- Spine of a wafer-cassette lift: it carries two rails, a ball screw and a fixed arm.
- One datum corner: x up, y toward operator, z toward the carriage, which passes above z=92.
- Size 15 rails, 360 long: on z=66, y=58/147, M4 every 60 from x=56; parallel within 0.02.
- Ball screw: y=115, z=51. Its 42-wide supports stand on z=21: M5 x=28/349, y=100/130; dowel x=28, y=115.
- Bracket threads, face y=31: M6 x=29/102, z=33/56; dowels z=44.5.
- Arm, y=180: M4 x=247/266, z=17/85; dowels x=256.5, z=31/71.
- Foot plate, x=1: M5 (y,z) 124,26; 136,76; 154,26; 154,76.
- Head plate, x=389: M4 y=52/152, z=27/56.
- Cover bar, z=91: M4 x=7, y=52/163.
- M3: 26-wide sensors x=81/303/335, y=75/89; clips x=98/142/200/255, y=94; cover spacers x=301, y=31, z=15.5/84.
- Wires leave at x=120, y=180, z=28.
- Load: 100 N, 360 from the rails.
- 18 to 28 °C, isopropanol. 150 a year.

One body has to keep two rails parallel within 0.02 with a screw between them, under 100 × 0.36 = 36 N m from a hand. I sand cast it in A356 and mill the seats. Milled from solid, each would start as 388 × 149 × 80 mm, or 12.5 kg of aluminium.

The rails lie on two ledges. The channel between them is 73 wide, which takes the screw supports and the sensors, from y=69 to 136. A shoulder 3 high locates the front rail, and the other is set from it. Seats, shoulder and the supports' floor are cut in one set-up.

Pockets cast from behind, 38 deep, leave 17 under the rails for M4 threads 12 deep. The bracket's M6 bolts run through solid metal beside the pockets. Their heads lie in the channel, and 8 mm holes in the opposite wall let a key reach them. The front face is recessed by 8, but stays full behind the arm's screws. Cast pockets have 1.5° of draft and 3 mm floor fillets.

The model, in build123d:

```python
"""Column."""

from build123d import *

PITCH = {2: 0.4, 2.5: 0.45, 3: 0.5, 4: 0.7, 5: 0.8, 6: 1}
CLEAR = {2: 2.4, 2.5: 2.9, 3: 3.4, 4: 4.5, 5: 5.5, 6: 6.6}
BLIND_THREAD, DEEP_THREAD = {2: 5, 3: 7, 4: 8, 5: 9.5, 6: 12}, {3: 10, 4: 12, 5: 13.5}  # tapped depths
COUNTERBORE = {3: (6.5, 3.5), 4: (8, 4.5), 5: (10, 5.5)}
SHEET = 1
DRILL_POINT = 0.3
DOWEL_D = 4
DOWEL_L = 12
DOWEL_OUT = 5
DOWEL_PRESS = DOWEL_D - 0.02
DRAFT, OUTER_DRAFT, CAST_R, STOCK = 1.5, 1, 3, 3  # sand castings: draft in pockets and outside, fillets, machining stock
COL_Z = 51  # middle plane of column, screw, motor and mounting face
COL_X, COL_Y, COL_H = (1, 389), (31, 180), 80
BACK_Z, RIM_Z = COL_Z - COL_H / 2, COL_Z + COL_H / 2
FLOOR_Z, SEAT_Z = 21, 66  # channel floor and rail seats
CHANNEL_Y, WELL_Y, END_WALL, END_SLOT = (66, 139), (38, 166), 14, 28
SHOULDER_H, BAY_CORNER = 3, 8.5  # datum edge of the front rail, and the corners that the cutter leaves
WELL_X = (COL_X[0] + END_WALL, COL_X[1] + 2 * END_WALL)  # open toward the head
CHANNEL_BAYS = [(WELL_X[0], 136), (270, WELL_X[1])]  # milled for supports, sensors and bolt heads; between them the channel stays as cast
FLOOR_RELIEF, CLIP_BOSS_R = ((124, 282), (74, 131)), 7
CORE_DEPTH = 38
REAR_CORES = ((38, 59), [(39, 92), (112, 200), (208, 293), (309, 373)])
FRONT_CORES = ((146, 165), [(39, 92), (132, 200), (208, 293), (301, 373)])
RECESS_X, RECESS_W, RECESS_DEPTH = [(13, 240), (280, 377)], 66, 8
BOSS_X, BOSS_OFF, BOSS_R = (116, 224), 34.5, 7.5
WIRE_HOLE_X, WIRE_HOLE_Z, WIRE_HOLE_D = 120, 28, 12
HEAD_SCREWS = [(y, z) for y in (52, 152) for z in (27, 56)]
COVER_SIDE_X = 301
COVER_SIDE_Z = (15.5, 84)
BAR_T = 12
BAR_SCREW_Y = (52, 163)
BEAM_BOLT_X, BEAM_BOLT_Z, BEAM_KEY_D = (29, 102), (33, 56), 8  # a key reaches the bolts through the front wall
BEAM_BOLTS = [(x, z) for x in BEAM_BOLT_X for z in BEAM_BOLT_Z]
BEAM_DOWELS = [(x, sum(BEAM_BOLT_Z) / 2) for x in BEAM_BOLT_X]
RAIL_Y = (58, 147)
RAIL_MID = 206
RAIL_PITCH = 60
RAIL_W = 15
RAIL_SCREWS = [(RAIL_MID + (k - 2.5) * RAIL_PITCH, y) for y in RAIL_Y for k in range(6)]
SCREW_Y = 115
SCREW_X = (37, 343)
SUPPORT_SCREW_PITCH = 30
FIXED_T, FLOAT_T = 22, 12
CAP_SPIGOT = 2.3
CAP_GAP = 0.3  # under the cap's flange, so that its spigot clamps the outer rings
CAP_X = SCREW_X[0] + CAP_SPIGOT
FIXED_X = CAP_X - CAP_GAP - FIXED_T
SUPPORT_X = (FIXED_X + FIXED_T / 2, SCREW_X[1] + FLOAT_T / 2)
SUPPORT_SCREWS = [(x, SCREW_Y + s * SUPPORT_SCREW_PITCH / 2) for x in SUPPORT_X for s in (-1, 1)]
SUPPORT_DOWEL = (SUPPORT_X[0], SCREW_Y, FLOOR_Z)  # the fixed support swivels on it while the screw is lined up with the rails
HOLDER_Y = (82.5, 128)
SENSOR_T = 7
SENSOR_X = (68, 290, 322)
SENSOR_Y = HOLDER_Y[0] - SHEET / 2
STAND_SCREW_X = 9.5
STAND_SCREW_PITCH = 14
STAND_SCREWS = [(x + SENSOR_T / 2 + STAND_SCREW_X, SENSOR_Y + s * STAND_SCREW_PITCH / 2) for x in SENSOR_X for s in (-1, 1)]
FOOT_SCREWS = [(124, -25), (136, 25), (154, -25), (154, 25)]
ANGLE_SCREWS = [(x, COL_Z + s * 34) for x in (247, 266) for s in (-1, 1)]
ANGLE_THREAD = 18
ANGLE_DOWELS = [(256.5, COL_Z + s * 20) for s in (-1, 1)]
FLOOR_CLIP_X, FLOOR_CLIP_Y = (98, 142, 200, 255), 94
WAYS = {"+x": ((1, 0, 0), (0, 1, 0)), "-x": ((-1, 0, 0), (0, 1, 0)), "+y": ((0, 1, 0), (1, 0, 0)),
        "-y": ((0, -1, 0), (1, 0, 0)), "+z": ((0, 0, 1), (1, 0, 0)), "-z": ((0, 0, -1), (1, 0, 0))}
UNDER = (Align.CENTER, Align.CENTER, Align.MAX)


def facing(way, x, y, z, turn=0):
    """A place whose z axis points the given way."""
    return Plane((x, y, z), x_dir=WAYS[way][1], z_dir=WAYS[way][0]).location * Rot(0, 0, turn)


def about(width, middle=0):
    return (middle - width / 2, middle + width / 2)


def grown(span, by):
    return (span[0] - by, span[1] + by)


COLUMN_POCKETS = [(WELL_X, WELL_Y, SEAT_Z + SHOULDER_H), (WELL_X, (WELL_Y[0], RAIL_Y[1] + RAIL_W / 2), SEAT_Z),
                  *[(xs, CHANNEL_Y, FLOOR_Z) for xs in CHANNEL_BAYS], (FLOOR_RELIEF[0], about(3 * CLIP_BOSS_R, FLOOR_CLIP_Y), FLOOR_Z),
                  (about(5 * END_WALL, COL_X[0]), about(END_SLOT, SCREW_Y), COL_Z - END_SLOT / 2)]


def block(xs, ys, zs, mode=Mode.ADD):
    with Locations((min(xs), min(ys), min(zs))):
        Box(abs(xs[1] - xs[0]), abs(ys[1] - ys[0]), abs(zs[1] - zs[0]), align=Align.MIN, mode=mode)


def patch(xs, ys, radius=0, mode=Mode.ADD):
    """A rectangle between limits, in a sketch."""
    with Locations((sum(xs) / 2, sum(ys) / 2)):
        if radius:
            RectangleRounded(xs[1] - xs[0], ys[1] - ys[0], radius, mode=mode)
        else:
            Rectangle(xs[1] - xs[0], ys[1] - ys[0], mode=mode)


def drill(way, mouths, d, depth):
    """Holes into a face that looks the given way."""
    with Locations(*[facing(way, *p) for p in mouths]):
        Cylinder(d / 2, depth, align=UNDER, mode=Mode.SUBTRACT)


def pilot(way, mouths, d, depth):
    """Blind holes that end in the drill's point."""
    drill(way, mouths, d, depth)
    with Locations(*[facing(way, *p) * Pos(0, 0, -depth) for p in mouths]):
        Cone(0, d / 2, DRILL_POINT * d, align=UNDER, mode=Mode.SUBTRACT)


def tap(way, mouths, m, depth=None):
    """Blind threads; the tap drill goes three pitches deeper."""
    depth = depth or BLIND_THREAD[m]
    drill(way, mouths, m, depth)
    pilot(way, mouths, m - PITCH[m], depth + 3 * PITCH[m])


def dowel_holes(way, mouths, d):
    """Blind holes, reamed one deeper than the pin goes."""
    pin_length = DOWEL_OUT if d > DOWEL_D else DOWEL_L - DOWEL_OUT
    drill(way, mouths, d, pin_length + 1)
    pilot(way, mouths, DOWEL_D - 0.2, pin_length + 2.5)


def hollow(plane, xs, ys, radius, depth, bosses=(), boss_r=0):
    """A cast pocket with drafted walls and a filleted floor."""
    with BuildPart() as sand:
        with BuildSketch(plane):
            patch(xs, ys, radius)
        extrude(amount=depth, taper=DRAFT)
        if bosses:
            with BuildSketch(plane):
                with Locations(*bosses):
                    Circle(boss_r)
            extrude(amount=depth, taper=-DRAFT, mode=Mode.SUBTRACT)
        fillet(sand.faces().sort_by(Axis(plane.origin, plane.z_dir * depth))[-1].edges(), CAST_R)
    add(sand.part, mode=Mode.SUBTRACT)


def counterbore(way, mouths, m, depth):
    drill(way, mouths, CLEAR[m], depth)
    drill(way, mouths, *COUNTERBORE[m])


def at_height(points, z):
    return [(x, y, z) for x, y in points]


def column_casting():
    """As it leaves the sand, with stock on every outer face."""
    top, shelf, floor = RIM_Z + STOCK, SEAT_Z + SHOULDER_H + 2, FLOOR_Z + STOCK
    inside = (WELL_X[0] + 2, WELL_X[1])
    with BuildPart() as casting:
        with BuildSketch(Plane.XY.offset(BACK_Z - STOCK)):
            patch(grown(COL_X, STOCK + 0.5), grown(COL_Y, STOCK + 0.5), 2 * CAST_R)
        extrude(amount=COL_H + 2 * STOCK, taper=OUTER_DRAFT)
        hollow(Plane.XY.offset(top), inside, grown(WELL_Y, -2), BAY_CORNER, shelf - top)
        hollow(Plane.XY.offset(top), inside, grown(CHANNEL_Y, -1.5), BAY_CORNER, floor - top)
        hollow(Plane.XY.offset(floor), *FLOOR_RELIEF, 2 * CAST_R, -2 * STOCK, [(x, FLOOR_CLIP_Y) for x in FLOOR_CLIP_X[1:]], CLIP_BOSS_R)
        for ys, spans in (REAR_CORES, FRONT_CORES):  # pockets under the rail seats, with ribs between them
            for xs in spans:
                hollow(Plane.XY.offset(BACK_Z - STOCK), xs, ys, 2 * CAST_R, CORE_DEPTH + STOCK)
        for xs in RECESS_X:
            hollow(Plane.XZ.offset(-COL_Y[1] - 2 * STOCK), xs, about(RECESS_W, COL_Z), 2 * CAST_R, RECESS_DEPTH + 2 * STOCK,
                   [(x, COL_Z + BOSS_OFF) for x in BOSS_X], BOSS_R)
    return casting.part


with BuildPart() as column:
    add(column_casting())
    block(COL_X, COL_Y, (BACK_Z, RIM_Z), Mode.INTERSECT)
    for xs, ys, floor in COLUMN_POCKETS:
        with BuildSketch(Plane.XY.offset(floor)):
            patch(xs, ys, BAY_CORNER)
        extrude(amount=COL_H, mode=Mode.SUBTRACT)
    tap("+z", at_height(RAIL_SCREWS, SEAT_Z), 4, DEEP_THREAD[4])
    tap("+z", [(COL_X[0] + BAR_T / 2, y, RIM_Z) for y in BAR_SCREW_Y], 4, DEEP_THREAD[4])
    drill("+z", at_height(STAND_SCREWS + [(x, FLOOR_CLIP_Y) for x in FLOOR_CLIP_X], FLOOR_Z), 3, FLOOR_Z - BACK_Z)
    drill("+z", [SUPPORT_DOWEL], DOWEL_PRESS, FLOOR_Z - BACK_Z)
    counterbore("-z", at_height(SUPPORT_SCREWS, BACK_Z), 5, FLOOR_Z - BACK_Z)
    drill("-y", [(x, COL_Y[0], z) for x, z in BEAM_BOLTS], CLEAR[6], CHANNEL_Y[0] - COL_Y[0])
    drill("+y", [(x, COL_Y[1], z) for x, z in BEAM_BOLTS], BEAM_KEY_D, COL_Y[1] - CHANNEL_Y[1])
    dowel_holes("-y", [(x, COL_Y[0], z) for x, z in BEAM_DOWELS], DOWEL_PRESS)
    tap("-y", [(COVER_SIDE_X, COL_Y[0], z) for z in COVER_SIDE_Z], 3)
    drill("+y", [(x, COL_Y[1], z) for x, z in ANGLE_SCREWS], 4, ANGLE_THREAD)
    dowel_holes("+y", [(x, COL_Y[1], z) for x, z in ANGLE_DOWELS], DOWEL_PRESS)
    tap("+y", [(x, COL_Y[1], COL_Z + BOSS_OFF) for x in BOSS_X], 3)
    drill("+y", [(WIRE_HOLE_X, COL_Y[1], WIRE_HOLE_Z)], WIRE_HOLE_D, COL_Y[1] - CHANNEL_Y[1])
    tap("-x", [(COL_X[0], y, COL_Z + v) for y, v in FOOT_SCREWS], 5, END_WALL)
    tap("+x", [(COL_X[1], y, z) for y, z in HEAD_SCREWS], 4)

result = column.part
```
